A robot's lift runs inside two tall columns, and each is open at the top. Close it against dust and hands, and give a rod antenna a place to stand. 400 a year.

From the robot's centre on the floor (x along, y out through the column, z up):
- column cover, 1.5 mm sheet: front's inner face at y = 438.5, sides' inner faces at x = ±116; a flat facet cuts off each corner between them, on the outside from (±68, 440) to (±117.5, 422);
- its upper edge is level at z = 1,580 between x = ±68 and slopes to 1,560 at the sides;
- M5 screws come through its front at x = ±46, z = 1,549;
- the column's inner face, y = 358.5 to 360, is closed by strips up to z = 1,555, with a slot between x = ±28;
- a moving plate rises just behind that slot to z = 1,528, and 25 mm above it must stay free for a finger;
- antenna: M6 stud at (0, 400), with a nut below.

The cover's sloping shoulders decide the shape: a flat top with a wing on each side that drops 20 mm, following the edge. I fold it from one piece of 1.5 mm 5052, powder coated. It sits inside the cover with 0.3 mm at each side, so no raw edge shows from the front.

Two lips go down. The front one is 42 mm deep, because the screws come in 31 mm below the top. It carries two pressed-in M5 nuts, so the fitter needs only one hand and no access from inside.

The rear lip closes the column's inner face above the slot. It is 24 mm deep and ends at z = 1,556: 1 mm over the strips, and 28 above the plate at its highest. At 25 mm it would touch the strips. A plain lip would leave a wedge up to 23.5 mm high open under each wing: a finger fits through, and the moving plate at its highest is only 47 mm away. So the rear lip has a flat ear on each side, out to x = ±110, with its lower edge at z = 1,556 and its upper edge cut along the slope, 2 mm under the wing. Next to the lip's bend the ear stays 5 mm below the cap's top face, clear of the bend. The gaps that remain are 6 mm at most, too small for a finger. Both lips are 124 mm wide at their bends and stiffen the top, where a single 6.6 mm hole takes the antenna.

The part in CadQuery (millimetres):

```python
"""Column cap."""

import math
import cadquery as cq

Z = cq.Vector(0, 0, 1)
BOTH = (1, -1)
CLEAR = {3: 3.4, 4: 4.5, 5: 5.5, 6: 6.6, 8: 9, 10: 11}  # ISO 273, medium
CLINCH_HOLE = 6.4
SEAT_Y = 360
COLUMN_T = 1.5
COLUMN_X, COLUMN_FRONT_X, COLUMN_Y, COLUMN_SHOULDER_Y = 117.5, 68, 440, 422
COLUMN_INNER_Y = SEAT_Y - COLUMN_T
COLUMN_TOP = 1580
COLUMN_SHOULDER_TOP = 1560
CAP_SCREWS = [(s * 46, 1549) for s in BOTH]
ANTENNA_Y = 400


def on_y(y, points):
    return [(x, y, z) for x, z in points]


def on_z(z, points):
    return [(x, y, z) for x, y in points]


def mirrored(half):
    """An outline that is symmetric in its first coordinate, from one half."""
    return half + [(-u, v) for u, v in half[::-1]]


def wall(a, b, way):
    """The panel that rises along way from the edge a to b."""
    return [cq.Vector(a), cq.Vector(b), cq.Vector(b) + way, cq.Vector(a) + way]


def sides(panel):
    return list(zip(panel, panel[1:] + panel[:1]))


def normal(panel):
    return sum((a.cross(b) for a, b in sides(panel)), cq.Vector()).normalized()


def common_edge(first, second):
    """The numbers of two sides of these panels that lie on one another, or None."""
    for i, (a, b) in enumerate(sides(first)):
        way = (b - a).normalized()
        for j, ends in enumerate(sides(second)):
            low, high = sorted((p - a).dot(way) for p in ends)
            if all((p - a).cross(way).Length < 1e-6 for p in ends) and min(high, (b - a).Length) - max(low, 0) > 1:
                return i, j


def set_back(panel, by):
    """The panel with each side moved inward by its own amount."""
    up, lines, corners = normal(panel), sides(panel), []
    for k, corner in enumerate(panel):
        before, after = (up.cross(b - a).normalized() for a, b in (lines[k - 1], lines[k]))
        cos = before.dot(after)
        shift = before * (by[k - 1] - by[k] * cos) + after * (by[k] - by[k - 1] * cos)
        corners.append(corner + shift * (1 / (1 - cos * cos)))
    return corners


def face(outline):
    return cq.Face.makeFromWires(cq.Wire.makePolygon(outline, close=True))


def fold(t, inward, *panels, radius=None):
    """Bent sheet from the sharp-cornered panels of one of its faces; the metal lies inward of the first.

    Each further panel is bent from the first earlier one that it meets. Where it meets others there is a seam.
    """
    radius, panels = radius or t, [[cq.Vector(p) for p in panel] for panel in panels]
    if normal(panels[0]).dot(inward) > 0:
        panels[0].reverse()
    back, bends = [[0] * len(panel) for panel in panels], []
    for k, panel in enumerate(panels):
        for count, n in enumerate([n for n in range(k) if common_edge(panels[n], panel)]):
            i, j = common_edge(panels[n], panel)
            (a, b), (c, d) = sides(panels[n])[i], sides(panel)[j]
            if count == 0 and (b - a).dot(d - c) > 0:
                panel.reverse()
                i, j = common_edge(panels[n], panel)
            angle = normal(panels[n]).getAngle(normal(panel))
            convex = normal(panels[n]).cross(normal(panel)).dot(b - a) > 0
            slope = math.tan(angle / 2)
            back[n][i] = back[k][j] = t * slope + 0.15 if count else (radius + t * convex) * slope
            if count == 0:
                bends.append((n, i, k, j, angle, convex))
    flats = [set_back(panel, by) for panel, by in zip(panels, back)]
    solids = [cq.Solid.extrudeLinear(face(flat), normal(flat) * -t) for flat in flats]
    bent = {side for bend in bends for side in (bend[:2], bend[2:4])}
    for n, i, k, j, angle, convex in bends:
        (a, b), (c, d), out = sides(flats[n])[i], sides(flats[k])[j], normal(flats[n])
        way = (b - a).normalized()
        first, last = (0.75 * t * ((n, (i + step) % len(flats[n])) in bent or (k, (j - step) % len(flats[k])) in bent) for step in (-1, 1))  # corner reliefs
        start, end = a + way * max(first, (d - a).dot(way)), a + way * min((b - a).Length - last, (c - a).dot(way))
        pivot, turn = (a - out * (radius + t), way) if convex else (a + out * radius, way * -1)
        solids.append(cq.Solid.revolve(face(wall(start, end, out * -t)), math.degrees(angle), pivot, pivot + turn))
    return solids[0].fuse(*solids[1:], tol=1e-4).clean() if bends else solids[0]


x, tip, front = COLUMN_FRONT_X - 1, COLUMN_X - COLUMN_T - 0.3, COLUMN_Y - COLUMN_T
wings = [[(s * x, COLUMN_INNER_Y, COLUMN_TOP), (s * tip, COLUMN_INNER_Y, COLUMN_SHOULDER_TOP),
          (s * tip, COLUMN_SHOULDER_Y - 1.6, COLUMN_SHOULDER_TOP), (s * x, front - 0.2, COLUMN_TOP)] for s in BOTH]
# The rear lip's ears close the wedges under the wings; they begin below its bend
rear_lip = mirrored([(62, COLUMN_TOP), (62, COLUMN_TOP - 5), (70, COLUMN_TOP - 5), (110, COLUMN_TOP - 21.3), (110, COLUMN_TOP - 24)])
cap = cq.Workplane(
    obj=fold(COLUMN_T, Z * -1, on_z(COLUMN_TOP, mirrored([(x, COLUMN_INNER_Y), (x, front)])), *wings,
             wall((-62, front, COLUMN_TOP), (62, front, COLUMN_TOP), Z * -42),
             on_y(COLUMN_INNER_Y, rear_lip), radius=2)
)
cap = cap.cut(cq.Workplane("XZ", origin=(0, front, 0)).pushPoints(CAP_SCREWS).circle(CLINCH_HOLE / 2).extrude(2))
cap = cap.cut(cq.Workplane("XY", origin=(0, ANTENNA_Y, COLUMN_TOP)).circle(CLEAR[6] / 2).extrude(-2))

result = cap
```
